A small indoor drone needs a lid over its electronics that comes off for service only when the battery is out; 30,000 are made a year. Heights are in mm above the floor and y runs from the rotors' centre to the tail: the lid stands on a rim at z = 30.5, 39.8 wide and from y = −27.6 to 37.2, over parts up to z = 33.9, with propellers sweeping above z = 47. It must hold to four frame ribs with undersides at z = 23 and inner faces at x = ±17.85, at y = −7 and 27, reached through deck windows 4.4 long, with the battery's flanks at x = ±16.3 behind them and 0.2 of play on each side of it; it also carries a flat 14 x 7 antenna inside at (0, 5) and an 11 wide tail window from y = 32.2 with its sill at z = 32.5, and lets warm air out at the rear.

Four snap legs do the holding, so there are no screws. Each is 4 mm wide and 1.3 mm thick at its root, and bites 0.7 mm under its rib. Springing in bends it by 0.75 mm over 8.3 mm of free length, which is 1.5 x 1.3 x 0.75 / 8.3² = 2.1 % strain and suits PC. The barb's upper face slopes at 45°, so a pull releases it. With the battery centred in its bay, the leg's tip meets it after 0.4 mm, when the barb has moved only 0.3 mm, which blocks the release. A pull on one side pushes the battery 0.2 mm over; the tip then has 0.6 mm and the barb 0.5 mm, which still keeps 0.2 mm under the rib. That is why the barb stands out 0.8 mm: one of 0.5 mm would bite 0.4 mm and move 0.47 mm, and the lid would come off one side at a time with the battery in. Springing in carries the leg's tip to x = ±15.7, so the frame's designer is asked to open the deck windows 0.3 mm further inward, to x = ±15.55.

The shell is injection moulded with a 1.15 mm wall, and a slide on each side forms the barbs. Eight air slots in the rear wall run open to the rim, so the core forms them without another slide.

A flat pad under the curved ceiling takes the antenna. The roof has seven shallow ribs, a roll along each shoulder and two fins, and stays below z = 42, well clear of the blades.

CAD program (FreeCAD, mm):

```python
"""Top shell."""

import math
import FreeCAD as App
import Part
from FreeCAD import Vector

CORNERS = [(1, -1), (1, 1), (-1, 1), (-1, -1)]  # signs of x and y in the plan's quarters
SIDES = (1, -1)
DRAFT = 0.8
DECK_Z = 26.5
RIM_Z = 30.5
SHELL_FULLNESS = (4.6, 6)
SHELL_PLAN, SHELL_TOP_Z, SHELL_TUMBLE = (19.9, -27.6, 37.2), 43, 2
SHELL_ROWS = [(-28.6, 30.9, 30.8, 30.9, 30.7), (-25.6, 33.1, 33, 33.2, 31), (-21, 34.8, 34.6, 35, 31.2), (-11, 36.6, 36.4, 36.9, 31.3), (0, 37.6, 37.4, 37.9, 31.3), (11, 37.8, 37.7, 38.1, 31.3), (21, 37.6, 38.4, 37.9, 31.3), (30, 37.2, 39.8, 36.9, 31.3), (39, 36.6, 40.9, 35.6, 31.3)]
PANEL_X, CREASE_X, SHOULDER_X, FLANK_X = 7.6, 10, 12.5, 20.6
SHELL_WALL = 1.15
ROLL_X, ROLL_H, ROLL_END = (10.2, 12.2, 15.2), 0.5, 24.5  # the roll along each shoulder: inner foot, crest, outer foot
RIB_COUNT, RIB_PITCH, RIB_W, RIB_H, RIB_Y = 7, 2.1, 1.1, 0.25, (-24.5, 13)
LEG_X, LEG_YS, LEG_W, LEG_Z, CATCH_Z, BARB = 17.8, (-7, 27), 4, 21, 23, 0.8  # snap legs; the barb holds even with the battery pushed aside
ANTENNA, ANTENNA_AT = (14, 7, 0.2), (0, 5, 36.3)
OUTLET_W, OUTLETS = 1.6, [(7.4, 35), (10.1, 35), (12.8, 34.4), (15.5, 32.4)]  # air slots in the rear wall: x, top z
TAIL_W, TAIL_Y, TAIL_SILL = 11, 32.2, 32.5


def lean(height, draft=DRAFT):
    return abs(height) * math.tan(math.radians(draft))


def spline(points, parameters):
    """A smooth edge that passes each point at its parameter."""
    curve = Part.BSplineCurve()
    curve.interpolate(Points=points, Parameters=[float(p) for p in parameters])
    return curve.toShape()


def clamped_spline(points, start, end):
    """A cubic edge through points at parameters 0, 1, 2..., with exact derivatives at its ends."""
    last = len(points) - 1
    weights = [(3, 7, 2)] + [(1, 4, 1)] * (last - 3) + [(2, 7, 3)]
    # solve the tridiagonal system for the poles: forward, then back
    steps = [(points[0] + start * (1 / 3), 0.0)]
    for point, (a, b, c) in zip(points[1:-1], weights):
        offset, factor = steps[-1]
        pivot = b - a * factor
        steps.append(((point * (a + b + c) - offset * a) * (1 / pivot), c / pivot))
    poles = [points[-1], points[-1] - end * (1 / 3)]
    for offset, factor in steps[::-1]:
        poles.append(offset - poles[-1] * factor)
    poles.append(points[0])
    curve = Part.BSplineCurve()
    curve.buildFromPolesMultsKnots(poles[::-1], [4] + [1] * (last - 1) + [4], [float(k) for k in range(last + 1)], False, 3)
    return curve.toShape()


def plan(z, half, front, rear, fullness, inset=0.0):
    """A closed plan outline at height z, between an ellipse and a rectangle."""
    middle, quarters = (0 if rear > 0 else (front + rear) / 2), []
    for sx, sy in CORNERS:
        n, a, b = fullness[sy > 0], sx * (half - inset), (rear if sy > 0 else front) - middle - sy * inset
        points = []
        for k in range(9):
            c, s = math.cos(k * math.pi / 16), math.sin(k * math.pi / 16)
            r = (c**n + s**n) ** (1 / n)
            points.append(Vector(a * c / r, middle + b * s / r, z))
        quarters.append(clamped_spline(points, Vector(0, b * math.pi / 16, 0), Vector(-a * math.pi / 16, 0, 0)))
    return Part.Wire(quarters)


def rectangle(x0, x1, y0, y1, z, r=0.0):
    """A rectangular outline at height z, with round corners if r is given."""
    if not r:
        return Part.makePolygon([Vector(x0, y0, z), Vector(x1, y0, z), Vector(x1, y1, z), Vector(x0, y1, z), Vector(x0, y0, z)])
    centres = [(x1 - r, y0 + r), (x1 - r, y1 - r), (x0 + r, y1 - r), (x0 + r, y0 + r)]
    arcs = [Part.ArcOfCircle(Part.Circle(Vector(x, y, z), Vector(0, 0, 1), r), (k - 1) * math.pi / 2, k * math.pi / 2).toShape() for k, (x, y) in enumerate(centres)]
    edges = []
    for arc, following in zip(arcs, arcs[1:] + arcs[:1]):
        edges += [arc, Part.makeLine(arc.Vertexes[-1].Point, following.Vertexes[0].Point)]
    return Part.Wire(edges)


def block(x0, x1, y0, y1, z0, z1, r=0.0, draft=DRAFT):
    """A rib, pad or pocket that narrows from z0 toward z1."""
    inset = lean(z1 - z0, draft)
    base = rectangle(x0, x1, y0, y1, z0, r)
    end = rectangle(x0 + inset, x1 - inset, y0 + inset, y1 - inset, z1, r - inset if r else 0)
    return Part.makeLoft([base, end], True, True)


def slab(z0, z1):
    """Everything between two heights."""
    return Part.makeBox(140, 140, z1 - z0, Vector(-70, -70, z0))


def canopy(wall=0.0):
    """The ribbed panel, the creases that rise into fins, the shoulders and the flanks; with a wall, the ceiling under them."""
    sections = []
    for y, panel, crease, shoulder, foot in SHELL_ROWS:
        if wall:
            panel, crease, shoulder, foot = panel - wall, crease - wall - 0.5 * max(crease - panel, 0), shoulder - 1.2 * wall - 0.15 * max(crease - panel, 0), foot - 1.35 * wall
        edge, xs = panel - 0.1 + 0.15 * (crease - panel), (-CREASE_X, -PANEL_X, -PANEL_X / 2, 0, PANEL_X / 2, PANEL_X, CREASE_X)
        top = spline([Vector(x, y, z) for x, z in zip(xs, (crease, edge, panel, panel, panel, edge, crease))], xs)
        flanks, walls = [], []
        for s in SIDES:
            flank = [Vector(s * CREASE_X, y, crease), Vector(s * SHOULDER_X, y, shoulder), Vector(s * (SHOULDER_X + FLANK_X) / 2, y, foot + 0.54 * (shoulder - foot)), Vector(s * FLANK_X, y, foot)]
            flanks.append(spline(flank, [0, 3, 7, 11]))
            walls.append(Part.makeLine(flank[-1], Vector(s * FLANK_X, y, DECK_Z)))
        bottom = Part.makeLine(Vector(FLANK_X, y, DECK_Z), Vector(-FLANK_X, y, DECK_Z))
        sections.append(Part.Wire([top, flanks[0], walls[0], bottom, walls[1], flanks[1]]))
    return Part.makeLoft(sections, True, False, False, 8)


def shell_skirt(wall=0.0):
    return Part.makeLoft([plan(RIM_Z, *SHELL_PLAN, SHELL_FULLNESS, wall), plan(SHELL_TOP_Z, *SHELL_PLAN, SHELL_FULLNESS, wall + SHELL_TUMBLE)], True, True)


def shell_dome(wall=0.0):
    return shell_skirt(wall).common(canopy(wall))


def shoulder_roll(s):
    """It runs from the nose along the panel, and dives into the fin's flank with a round end."""
    rows = [(y, shoulder, foot) for y, _, _, shoulder, foot in SHELL_ROWS if y < ROLL_END]
    sections = []
    for y, shoulder, foot in [*rows, (ROLL_END, rows[-1][1] - 2 * ROLL_H, rows[-1][2] - 2 * ROLL_H)]:
        heights = (shoulder - 0.6, shoulder + ROLL_H, shoulder - 0.3 * (shoulder - foot) - 0.3)
        inner, crest, outer = (Vector(s * x, y, z) for x, z in zip(ROLL_X, heights))
        sections.append(Part.Wire([Part.Arc(inner, crest, outer).toShape(), Part.makeLine(outer, inner)]))
    return Part.makeLoft(sections, True, False, False, 8).common(shell_skirt(0.05))


def panel_rib(x):
    """A round-ended bar, as tall as the shell."""
    r = RIB_W / 2
    y0, y1 = RIB_Y[0] + r, RIB_Y[1] - r
    a, b, c, d = Vector(x + r, y0, RIM_Z), Vector(x + r, y1, RIM_Z), Vector(x - r, y1, RIM_Z), Vector(x - r, y0, RIM_Z)
    outline = Part.Wire([
        Part.makeLine(a, b),
        Part.Arc(b, Vector(x, RIB_Y[1], RIM_Z), c).toShape(),
        Part.makeLine(c, d),
        Part.Arc(d, Vector(x, RIB_Y[0], RIM_Z), a).toShape(),
    ])
    return Part.Face(outline).extrude(Vector(0, 0, SHELL_TOP_Z - RIM_Z))


def tail_notch():
    grown = lean(10)
    return block(-TAIL_W / 2 - grown, TAIL_W / 2 + grown, TAIL_Y - grown, 45, TAIL_SILL + 10, TAIL_SILL)


def air_outlets():
    """Open toward the rim, so that the core forms them."""
    return [block(s * x - OUTLET_W / 2, s * x + OUTLET_W / 2, TAIL_Y, 45, RIM_Z, top) for s in SIDES for x, top in OUTLETS]


def snap_leg(s, y, top):
    """A leg that reaches through the deck and hooks under a rib. Its barb lets go at 45 degrees once the battery, which backs the leg, is out."""
    inner = LEG_X - SHELL_WALL
    side = [(inner - lean(top - LEG_Z), top), (inner, LEG_Z), (LEG_X - 0.15, LEG_Z), (LEG_X + BARB, CATCH_Z - BARB - 0.2), (LEG_X + BARB, CATCH_Z - BARB), (LEG_X, CATCH_Z), (LEG_X, RIM_Z), (LEG_X + 1.4, RIM_Z), (LEG_X + 1.4, top)]
    points = [Vector(s * x, y - LEG_W, z) for x, z in side]
    profile = Part.Face(Part.makePolygon(points + points[:1]))
    return profile.extrude(Vector(0, 2 * LEG_W, 0)).common(block(-25, 25, y - LEG_W / 2 - 0.1, y + LEG_W / 2 + 0.1, top, LEG_Z))


def make_top_shell():
    raised = canopy().translated(Vector(0, 0, RIB_H))
    ribs = [panel_rib((i - (RIB_COUNT - 1) / 2) * RIB_PITCH).common(raised) for i in range(RIB_COUNT)]

    x, y, z = ANTENNA_AT
    pad = block(x - ANTENNA[0] / 2 - 0.3, x + ANTENNA[0] / 2 + 0.3, y - ANTENNA[1] / 2 - 0.3, y + ANTENNA[1] / 2 + 0.3, z + 1, z, 1, 5)  # the antenna's flat pad
    room = shell_dome(SHELL_WALL).cut(pad)

    shell = shell_dome().multiFuse([*ribs, *(shoulder_roll(s) for s in SIDES)])
    shell = shell.cut(room)
    in_wall = shell_dome(SHELL_WALL / 2).fuse(slab(LEG_Z - 1, RIM_Z))
    shell = shell.multiFuse([snap_leg(s, y, RIM_Z + 4).common(in_wall) for s in SIDES for y in LEG_YS])
    for opening in [tail_notch(), *air_outlets()]:
        shell = shell.cut(opening)
    return shell.removeSplitter()


result = make_top_shell()
Part.show(result)
```
